If oil mist flashes in a grinding machine's work room, a flap on the flat roof must lift at no more than 2 mbar, vent upward, and fall shut by itself. Its hinge is 450 mm long, with the pin 6 mm above the roof and a leaf that lies on the flap from 6 to 25 mm off the pin; measured from the pin's middle, two openings reach from 26 to 573 mm sideways, and lengthwise from 392 mm in front to 138 behind and from 238 to 392 behind. Screw heads stand 600 mm sideways and 424 mm in front, a wall 418 mm behind, and a rib 42 mm high runs 30 mm beyond the pin; 40 flaps are needed a year.

Weight is the only thing that shuts this flap, and it also sets the opening pressure. The openings measure 547 × (530 + 154) mm = 0.374 m². In 1.5 mm DC01 the flap weighs about 6 kg, and its weight and the pressure act about equally far from the pin, so it lifts at 6 × 9.81 / 0.374 = 157 Pa, or 1.6 mbar. In 2 mm sheet it would need about 2.1.

The flap is laser-cut and folded, 587 × 824 mm, and laps the openings' outer edges by 20 mm, or 15.5 mm along the hinge. Three edges are turned up 12 mm. They stiffen the thin sheet and leave its underside flat on the roof.

Beside the hinge, two upstands 40 mm high and 172 mm long swing against the rib when the flap is 70° open. It can't pass the upright, and so falls back. The flanges stop short of each other at the corners, so the part folds from one flat blank.

The part in build123d (millimetres):

```python
"""Relief flap, in the machine's coordinates: X to the right, Y to the rear, Z up from the floor.

The middle of the hinge's pin lies at (-687, 462, 2206), and the flap reaches from it toward -X.
"""

from build123d import *

PLANES = {"x": Plane.YZ, "y": Plane.XZ, "z": Plane.XY}


def about(middle, size):
    return middle - size / 2, middle + size / 2


def mid(span):
    return sum(span) / 2


def inset(span, by):
    return span[0] + by, span[1] - by


SHEET = 2
LEFT = -1315
WALL = 880  # front of the tall rear housing, and back wall of the work room
ROOF = 2200
RIB_X = (-657, -558)
X_LEFT = (LEFT + 2, LEFT + 42)
LID_T = 1.5
HINGE_LENGTH = 450
HINGE_RISE = 6
FLAP_HINGE_X = RIB_X[0] - 30
FLAP_UPSTAND = 40
FLAP_X, FLAP_Y = (X_LEFT[1] - 7, FLAP_HINGE_X - HINGE_RISE), (50, WALL - 6)


def block(x, y, z, mode=Mode.ADD):
    with Locations((mid(x), mid(y), mid(z))):
        Box(abs(x[1] - x[0]), abs(y[1] - y[0]), abs(z[1] - z[0]), mode=mode)


def start_plane(axis, span):
    return PLANES[axis].offset(-max(span) if axis == "y" else min(span))


def push(sketch, axis, span, mode):
    extrude(sketch, amount=abs(span[1] - span[0]), dir=PLANES[axis].z_dir, mode=mode)


def prism(axis, span, outline, mode=Mode.ADD):
    """An outline in the two other coordinates, extruded along the axis; a third number rounds that corner."""
    with BuildSketch(start_plane(axis, span)) as shape:
        Polygon(*[corner[:2] for corner in outline], align=None)
        for u, v, radius in (corner for corner in outline if len(corner) == 3):
            fillet(shape.vertices().sort_by_distance((u, v, 0))[0], radius)
    push(shape.sketch, axis, span, mode)


def folded(axis, span, line, t=SHEET, radius=None):
    """Sheet bent along a line of corners, with the metal on the line's left; the inside radius is one thickness unless given."""
    radius, points = radius or t, [Vector(p) for p in line]
    runs = [(b - a).normalized() for a, b in zip(points, points[1:])]
    near, far = [], []
    for point, before, after in zip(points, runs[:1] + runs, runs + runs[-1:]):
        across = Vector(0, 0, 1).cross(before + after) * (t / (1 + before.dot(after)))
        turn = before.cross(after).Z
        radii = [(), ()] if abs(turn) < 1e-9 else [(radius + t,), (radius,)][::1 if turn > 0 else -1]
        near.append((point.X, point.Y, *radii[0]))
        far.append((point.X + across.X, point.Y + across.Y, *radii[1]))
    prism(axis, span, near + far[::-1])


def flange(spans, edge, depth):
    """A square bend at an edge (such as "+x") of the sheet that fills the spans; depth is signed, and measured outside."""
    thin = min(spans, key=lambda a: spans[a][1] - spans[a][0])
    t, out = spans[thin][1] - spans[thin][0], 1 if edge[0] == "+" else -1
    along = next(a for a in "xyz" if a not in (thin, edge[1]))
    at, face = spans[edge[1]][out > 0], spans[thin][depth < 0]
    line = [(at - out * 3 * t, face), (at, face), (at, face + depth)]
    hand = 1 if out * depth > 0 else -1
    folded(along, spans[along], line[::hand] if edge[1] < thin else [p[::-1] for p in line[::-hand]], t)


def sheet(x, y, z, folds):
    """A flat sheet with flanges {edge: depth}, which stop short of each other at the corners."""
    spans = {"x": x, "y": y, "z": z}
    t = min(b - a for a, b in spans.values())
    flat = {a: (s[0] + 2 * t * ("-" + a in folds), s[1] - 2 * t * ("+" + a in folds)) for a, s in spans.items()}
    block(*flat.values())
    for edge, depth in folds.items():
        flange({**flat, edge[1]: spans[edge[1]]}, edge, depth)


with BuildPart() as part:
    z, heel = (ROOF, ROOF + LID_T), FLAP_X[1] - 3 * LID_T
    sheet((FLAP_X[0], heel), FLAP_Y, z, dict.fromkeys(("-x", "-y", "+y"), 12))
    for y in zip(inset(FLAP_Y, 10), about(mid(FLAP_Y), HINGE_LENGTH + 10)):
        flange({"x": FLAP_X, "y": sorted(y), "z": z}, "+x", FLAP_UPSTAND)

result = part.part
```
